- Stops an instrument's barrel from sliding lengthwise and knocking against the end of its box.
- Datum: box floor, at the inner face of the end wall, on the barrel's centre line.
- Barrel: 50 mm in diameter, axis 32.5 mm above the floor, its end face 4.5 mm from the wall when centred.
- Below, a support block stands against the same wall, up to 20 mm above the floor. It is hollowed for the barrel, to a radius of 27 mm about the barrel's axis, so the hollow is 48 mm wide at the block's top. The wall's rim is at 68.5 mm.
- The instrument is lifted straight up past this part. It may slide 1.5 mm at most, and its finish must not be marked.
- Load: 15 N when the box is stood on end.
- One at each end of the box: 600 a year.

Felt won't mark the finish and comes in sheets, so this is a plain pad cut to outline and glued to the wall. At 4 mm thick it leaves 0.5 mm to the barrel. That is enough to lift the instrument out without rubbing. With the same gap at the other end the barrel can slide 1 mm in all, inside the 1.5 mm allowed.

The pad is 54 mm wide, 2 mm more than the barrel on each side, and 40 mm high. Standing on the support block it reaches 60 mm above the floor. It therefore covers the barrel's end from the block to its top at 57.5 mm and stays below the rim.

With the box on end, 15 N spreads over some 1,580 mm² of contact, about 10 kPa, so the felt gives only a little. The corners are rounded to 2 mm.

CAD program (OpenSCAD, mm):

```openscad
// End felt.
//
// Origin: middle of the face toward the barrel, 40 mm above the box floor and 4 mm from the end wall.
// Y points up, Z toward the wall.

$fn = 96;

LENGTH = 170;
END_T = 8;
ROOM_L = LENGTH - 2 * END_T;
BARREL_D = 50;
BARREL_L = 145;
FELT_T = 2;
FELT_R = 2;
FIT_PLAY = 0.5;
SEAT_R = BARREL_D / 2 + FELT_T;
END_FELT_T = (ROOM_L - BARREL_L) / 2 - FIT_PLAY;
END_FELT_H = 40;  // stands on the support block and stops the barrel lengthwise
length = 2 * SEAT_R;
width = END_FELT_H;
thickness = END_FELT_T;

linear_extrude(thickness)
    offset(r = FELT_R)
        square([length - 2 * FELT_R, width - 2 * FELT_R], center = true);
```
